Three worm drives in each robot turn its flippers and its arm's base; 40 robots a year. Each needs this worm.

Datum: the wheel's axis; places are measured from it along the worm's axis.
- Wheel: bronze, throated, module 2, 30 teeth, right hand, made for a worm of 24 mm pitch diameter; centre distance 42 mm.
- Bearings: two angular contact 71903 (17 × 30 × 7), from 23 to 30 mm on each side. Their inner rings are 21.2 mm across.
- Motor shaft: 8 mm, reaching in to 18.5 mm, with a 3 mm cross pin at 27 mm that is 14 mm long.
- Input: 8 N m at 136 rpm.
- In a fall the wheel is loaded with up to 85 N m before a clutch slips.
- The wheel should not drive the worm back easily.
- Runs in grease.

A single start on 24 mm gives a lead angle of atan(2 / 24) = 4.8°, shallow enough to resist back-driving. The thread is 30 mm long and 28 mm over its crests.

At 85 N m the wheel pushes along the worm with 85 / 0.030 = 2.8 kN. Collars of 19.6 mm diameter, from 21 to 23 mm on each side, form shoulders that pass this to the bearings' inner rings. Between collars and thread, necks of 18.8 mm are slimmer than the thread's root, so the threading tool has 6 mm to run out freely. The necks alone are too low for shoulders: a 0.4 mm bevel on their edges leaves a flat only up to 18.0 mm, and the ring's rounded corner, at least 0.3 mm, starts its face at 17.6 mm or more. That is a strip of 0.2 mm at best, where a 71903 needs a shoulder of about 19 mm. The worm's edges are therefore bevelled by only 0.2 mm, which leaves a flat up to 19.2 mm on the collars. These still pass the wheel's throat, 24 - 2 × 2 = 20 mm across, as the worm is screwed in.

The worm is turned from 42CrMo4 and its thread is cut on the lathe. The thread is then hardened and polished, because it slides on bronze under load; the 17.01 mm journals are ground for a light press fit.

An 8 mm socket, 14 mm deep, takes the motor's shaft. A 3.2 mm slot across that end takes the pin, so the motor plugs in without force. The other end is bored to 11 mm, which leaves a 4 mm wall under the thread.

The part in build123d (millimetres):

```python
"""Worm."""

from math import pi, radians, tan
from build123d import *

WORM_M = 2
WORM_D = 24
WORM_L = 30
WORM_BEARING_X = (23, 30)
WORM_JOURNAL = 17.01
WORM_COLLAR = (19.6, 2)  # diameter and width of the shoulders for the bearings' inner rings
WORM_SOCKET = 14
Y = Vector(0, 1, 0)
Z = Vector(0, 0, 1)
CUT = Mode.SUBTRACT


def outline(points, r=0):
    """A polygon with all corners rounded to r."""
    if sum(a[0] * b[1] - a[1] * b[0] for a, b in zip(points, [*points[1:], points[0]])) < 0:
        points = points[::-1]
    with BuildSketch(mode=Mode.PRIVATE) as s:
        Polygon(*points, align=None)
        if r:
            fillet(s.vertices(), r)
    return s.sketch


def oblong(u0, u1, v0, v1, r=0):
    return outline([(u0, v0), (u1, v0), (u1, v1), (u0, v1)], r)


def laid(sketch, level, axis=Z):
    """The sketch across an axis: (x, y) across Z, (x, z) across Y, (y, z) across X."""
    plane = Plane.XY.offset(level) if axis == Z else Plane.XZ.offset(-level) if axis == Y else Plane.YZ.offset(level)
    return sketch.moved(plane.location)


def pad(sketch, start, end, axis=Z, mode=Mode.ADD):
    extrude(laid(sketch, min(start, end), axis), abs(end - start), dir=axis, mode=mode)


def pocket(sketch, start, end, axis=Z):
    pad(sketch, start, end, axis, CUT)


def eased(profile, edge=0.4):
    """A profile of (diameter, place along the axis), with a lead-in on each square outer corner."""
    points = [Vector(d / 2, z) for d, z in profile]
    hand = sum(a.cross(b).Z for a, b in zip(points, [*points[1:], points[0]]))
    broken = []
    for before, p, after in zip([points[-1], *points], points, [*points[1:], points[0]]):
        a, b = p - before, after - p
        square = edge and p.X > 0 and abs(a.dot(b)) < 1e-6 and a.cross(b).Z * hand > 0 and min(a.length, b.length) > 2.2 * edge
        broken += [p - a.normalized() * edge, p + b.normalized() * edge] if square else [p]
    return [(2 * p.X, p.Y) for p in broken]


def turned(profile, edge=0.4, axis=Z):
    plane = Plane.XZ if axis == Z else Plane((0, 0, 0), x_dir=Y, z_dir=-Z)
    revolve(outline([(d / 2, z) for d, z in eased(profile, edge)]).moved(plane.location).faces(), Axis((0, 0, 0), axis))


def stepped(start, steps, bore=0):
    """A profile from steps (diameter, where it ends); bore is one diameter, or steps likewise."""
    def side(rows):
        return [p for (d, z), z0 in zip(rows, [start, *[z for _, z in rows]]) for p in ((d, z0), (d, z))]
    return side(steps) + side(bore if isinstance(bore, list) else [(bore, steps[-1][1])])[::-1]


def worm_groove(module, d):
    """Root radius, and the groove's width there."""
    return d / 2 - 1.25 * module, (pi / 2 + 0.08 - 2.5 * tan(radians(20))) * module


def worm_thread(module, d, length):
    """Cuts a right-handed single start along z; the groove crosses +x at z = 0."""
    lead, (root, width), depth = pi * module, worm_groove(module, d), 2.4 * module
    wide = width + 2 * depth * tan(radians(20))
    section = Face(Wire.make_polygon([(root, 0, -width / 2), (root + depth, 0, -wide / 2), (root + depth, 0, wide / 2), (root, 0, width / 2)]))
    groove = Solid.sweep(section, Wire([Edge.make_helix(lead, lead, d / 2)]), is_frenet=True)
    turns = int(length / 2 / lead + 1.5)
    for k in range(-turns, turns):
        add(groove.moved(Pos(0, 0, k * lead)), mode=CUT, clean=False)


def worm_blank(stock=0):
    """stock: what is left on the journals' diameter for grinding."""
    neck, (inner, outer), journal = 2 * worm_groove(WORM_M, WORM_D)[0] - 0.2, WORM_BEARING_X, WORM_JOURNAL + stock
    collar, width = WORM_COLLAR
    steps = [(journal, -inner), (collar, width - inner), (neck, -WORM_L / 2), (WORM_D + 2 * WORM_M, WORM_L / 2), (neck, inner - width), (collar, inner), (journal, outer)]
    return eased(stepped(-outer, steps, [(11, outer - WORM_SOCKET - 4), (0, outer - WORM_SOCKET), (8, outer)]), 0.2)  # a wider bevel would make the shoulders too low


with BuildPart() as p:
    turned(worm_blank(), 0)
    pocket(oblong(-10, 10, -1.6, 1.6), WORM_BEARING_X[1] - 6, WORM_BEARING_X[1])  # takes the motor shaft's cross pin
    worm_thread(WORM_M, WORM_D, WORM_L)

result = p.part
```
